- One sheet of the stator stack in a two-phase stepper motor with 1.8° steps. The stack is 31 mm long; 124,000 sheets a year.
- Datum: motor axis.
- Rotor: 19.9 mm across, with 50 teeth. The air gap is 0.05 mm.
- End caps: 35 mm square, each with a 20 mm spigot that centres in the stack's bore.
- Four M3 screws on a 26 mm square pass through the stack and clamp it.
- Eight coils of 24 turns of 0.3 mm wire, four to a phase, are wound in place over plastic liners about 1 mm thick. The wire must be able to enter from the bore.
- Torque at standstill: 0.2 N m.

Eight coils mean eight poles, 45° apart. The rotor's tooth pitch is 360 / 50 = 7.2°, and 45 / 7.2 = 6.25, so neighbouring poles stand a quarter pitch apart. That quarter is the 1.8° step. Each pole carries six teeth at the rotor's pitch, parted by gaps 0.66 mm wide and 0.55 mm deep.

The sheet is 0.5 mm M400-50A, stamped in a progressive die from strip coated with bonding varnish. At this number the die is the only sensible way. After bonding, the bore is honed to 20 mm, because both the air gap and the caps' spigots depend on it. The sheet is therefore punched with a 19.9 mm bore, which leaves 0.05 mm a side for the hone. Punched at 20 mm it would have no stock, and honing the stack true would leave it over size. The floors of the tooth gaps lie 10.55 mm off the axis, so the gaps are 0.6 mm deep as punched and 0.55 mm once the bore is honed.

Poles are 3.4 mm wide. The slots run from 11.1 to 14.9 mm off the axis, which leaves a yoke of 2.6 mm at the flats, and their mouths are 1.1 mm wide to pass the wire. The outline is 35 mm square, cut by a 42 mm circle. Screw holes of 3.3 mm leave about 1 mm of metal at the corners.

The model, in CadQuery:

```python
"""Stator lamination."""

from math import cos, radians, sin, tan
import cadquery as cq

MOTOR_W = 35
MOTOR_HOLES = 26
STACK_D = 42
SHEET_T = 0.5
BORE_D = 20             # honed, after bonding
HONING = 0.05           # stock a side in the punched bore
ROTOR_TEETH = 50
POLES = 8
POLE_TEETH = 6
TOOTH_GAP, TOOTH_DEEP = 0.66, 0.55
POLE_W, SHOE_R, YOKE_R, SLOT_MOUTH, TIE_HOLE_D = 3.4, 11.1, 14.9, 1.1, 3.3


def corners(across, along):
    return [(i * across / 2, j * along / 2) for i, j in ((-1, -1), (1, -1), (1, 1), (-1, 1))]


def turned(point, angle):
    c, s = cos(radians(angle)), sin(radians(angle))
    return point[0] * c - point[1] * s, point[0] * s + point[1] * c


MOTOR_POINTS = corners(MOTOR_HOLES, MOTOR_HOLES)
POLE_STEP = 360 / POLES


def slot_side(inset):
    """Half a winding slot in its pole's frame, from the shoe's back round the pole to the yoke."""
    near, far, side, slope = SHOE_R + inset, YOKE_R - inset, POLE_W / 2 + inset, tan(radians(POLE_STEP / 2))
    return [(near, near * slope), (near, side), (far, side), (far, far * slope)]


def mirrored(points):
    """The same points on the next pole, across the slot."""
    return [turned((u, -v), POLE_STEP) for u, v in reversed(points)]


def mouth(u, width):
    """Where a gap of that width, about the slot's middle, meets the line at u."""
    return u, (u * sin(radians(POLE_STEP / 2)) - width / 2) / cos(radians(POLE_STEP / 2))


def stator_slot():
    half = [mouth(BORE_D / 2 - 2, SLOT_MOUTH), mouth(SHOE_R, SLOT_MOUTH), *slot_side(0)[1:]]
    return half + mirrored(half[:-1])


def tooth_gap(r, way, angle):
    """A gap between two teeth, open beyond radius r; way is 1 if it is cut outward."""
    near, far = r - way * 0.5, r + way * TOOTH_DEEP
    return [turned(p, angle) for p in ((near, -TOOTH_GAP / 2), (far, -TOOTH_GAP / 2), (far, TOOTH_GAP / 2), (near, TOOTH_GAP / 2))[::way]]


TOOTH_STEP = 360 / ROTOR_TEETH
STATOR_GAPS = [k * POLE_STEP + (n - POLE_TEETH / 2 + 1) * TOOTH_STEP for k in range(POLES) for n in range(POLE_TEETH - 1)]

slots = cq.Workplane("XY")
for k in range(POLES):
    slots = slots.polyline([turned(p, k * POLE_STEP) for p in stator_slot()]).close()

gaps = cq.Workplane("XY")
for angle in STATOR_GAPS:
    gaps = gaps.polyline(tooth_gap(BORE_D / 2, 1, angle)).close()

sheet = (
    cq.Workplane("XY")
    .circle(STACK_D / 2)
    .circle(BORE_D / 2 - HONING)
    .pushPoints(MOTOR_POINTS)
    .circle(TIE_HOLE_D / 2)
    .extrude(SHEET_T)
    .intersect(cq.Workplane("XY").rect(MOTOR_W, MOTOR_W).extrude(SHEET_T))
    .cut(slots.extrude(SHEET_T))
    .cut(gaps.extrude(SHEET_T))
)

result = sheet
```
